At each end of a rover a cross bar is keyed to a shaft. Something must hold the bar on and clamp it, with a spacer and a bearing's inner ring, against the shaft's shoulder.
- The shaft's end is Ø20 mm, with an M6 thread on its axis. It stops 0.5 mm short of the bar's outer face.
- The bar's bore is Ø20 mm. Its keyway is 6 mm wide, reaches 12.8 mm from the axis and is open at this face; the key must stay in.
- The clamp force is about 8 kN.
- The bar swings ±17° and everything here turns with it.
- A robot arm turns in front of the bar, so nothing may stand out more than 10 mm from its face.
- Two are needed a year, for dry and dusty ground.

A plain disc under one screw is enough. It must rest on the bar and not on the shaft, and the 0.5 mm gap behind it sees to that.

The keyway sets the diameter. Its corners lie 13.1 mm from the axis; a Ø30 disc covers them with 1.9 mm to spare and shuts the key in. The ring between Ø20 and Ø30 has 393 mm², so 8 kN presses on it with about 20 MPa, little for aluminium.

The disc is 5 mm thick. The M6 head is countersunk 3.4 mm deep, which leaves 1.6 mm of straight hole below it and a flush front. Only 5 of the 10 mm in front of the bar are used.

It is turned from 6061-T6 bar, faced behind and countersunk. A 1 mm chamfer breaks the front edge.

CAD program (build123d, mm):

```python
"""Bar cap."""

from build123d import *

CLEAR = {2: 2.4, 3: 3.4, 4: 4.5, 5: 5.5, 6: 6.6, 8: 9}
BAR_CAP_D = 30
BAR_CAP_T = 5
DOWN = (Align.CENTER, Align.CENTER, Align.MAX)


def section(points):
    """Half the section (r, z) of a turned piece; a third number chamfers that corner."""
    with BuildSketch(Plane.XZ) as sketch:
        Polygon(*[p[:2] for p in points], align=None)
        for p in points:
            if len(p) > 2:
                chamfer(sketch.vertices().sort_by_distance((*p[:2], 0))[0], p[2])
    return sketch.sketch


def hole(d, depth):
    Cylinder(d / 2, depth, align=DOWN, mode=Mode.SUBTRACT)


def sunk(m, depth, below=0):
    """A clearance hole, countersunk for ISO 10642; the head lies so far below the face."""
    hole(CLEAR[m], depth)
    rim = 1.12 * m + 2 * below
    with Locations((0, 0, below)):
        Cone(CLEAR[m] / 2, rim, rim - CLEAR[m] / 2, align=DOWN, mode=Mode.SUBTRACT)


with BuildPart() as cap:
    revolve(section([(0, 0), (BAR_CAP_D / 2, 0), (BAR_CAP_D / 2, BAR_CAP_T, 1), (0, BAR_CAP_T)]), Axis.Z)
    with Locations((0, 0, BAR_CAP_T)):
        sunk(6, BAR_CAP_T)

result = cap.part
```
